A buoy's wind sensor has six small sound capsules, each held out into the wind on a thin straight support. Design the support; 18 a year.

Measure along its axis from the point where the supports' axes meet. The hub's socket ends at 10 mm. The capsule is a 13 mm cylinder that lies across the support, its axis crossing at 90 mm. Socket and capsule will be bored to suit. The sound element is at one end of the capsule, and a 1.1 mm lead must turn from the support towards it.

The capsule has to face exactly along its sound path. For that, hub and capsule each have a fixed 1.5 mm pin, on the side away from the sound element. The pins reach into your part's wall, centred at about 12 mm and at 90 mm. The hub's pin slants at 45 degrees to the support's axis, and takes up the wall from 10.7 to 13.2 mm. The part slides on lengthwise, with the pins already in place, and is glued at both ends.

The capsule weighs under 10 g. Salt spray.

The load is tiny, so the lead sets the size: tube of 5 mm outside and 3 mm inside, sawn from aluminium stock and anodised. Anything thicker would only disturb the wind.

Measured on its axis the arm is 79.5 mm long, which fills the 80 mm from socket to capsule axis with 0.5 mm to spare. The capsule's end is cut at 45 degrees, with the short side towards the sound element. That opens the bore to the side where the lead has to turn.

Each end has a slot, 1.6 mm wide, in the wall on the mitre's long side. The slots are open at the ends, so the arm slides over pins that are already fitted. Both are milled in one clamping and so lie in one line. With 0.1 mm of play on each pin, 2.4 mm off the axis, the arm can turn by 1.2 degrees either way at each end. So the pins alone aim the capsule to within 2.4 degrees, which isn't exact. Before the glue sets, a straightedge must be laid along each two capsules that face each other, and both turned true to it.

CAD program (CadQuery, mm):

```python
"""Arm. Its hub end lies on z = 0, 10 mm from the point where the supports' axes meet. The slots lie in the +x wall, the mitre's long side."""

import math

import cadquery as cq

LEAD = 0.5  # on its axis, the arm ends so far short of the capsule's axis
BOND = 0.1
ARM_AT = 90
ARM_D, ARM_WALL, ARM_START, ARM_MITRE = 5, 1, 10, 45  # the mitre opens the lead's way to the transducer
ARM_L = ARM_AT - ARM_START - LEAD
ARM_PIN_D = 1.5
ARM_SLOT_AT = 3

ARM_SLOTS = [(ARM_SLOT_AT, -ARM_D), (ARM_AT - ARM_START, ARM_L + ARM_D)]  # each from its round end, out through the arm's end

rise = ARM_D * math.tan(math.radians(ARM_MITRE))
mitre = (
    cq.Workplane("XZ")
    .polyline([(-ARM_D, ARM_L - rise), (ARM_D, ARM_L + rise), (-ARM_D, ARM_L + rise)])
    .close()
    .extrude(ARM_D, both=True)
)

arm = (
    cq.Workplane("XY")
    .circle(ARM_D / 2)
    .circle(ARM_D / 2 - ARM_WALL)
    .extrude(ARM_L + rise)
    .cut(mitre)
)
for start, end in ARM_SLOTS:
    slot = (
        cq.Workplane("YZ")
        .center(0, (start + end) / 2)
        .slot2D(abs(end - start) + ARM_PIN_D + BOND, ARM_PIN_D + BOND, 90)
        .extrude(ARM_D)
    )
    arm = arm.cut(slot)

result = arm
```
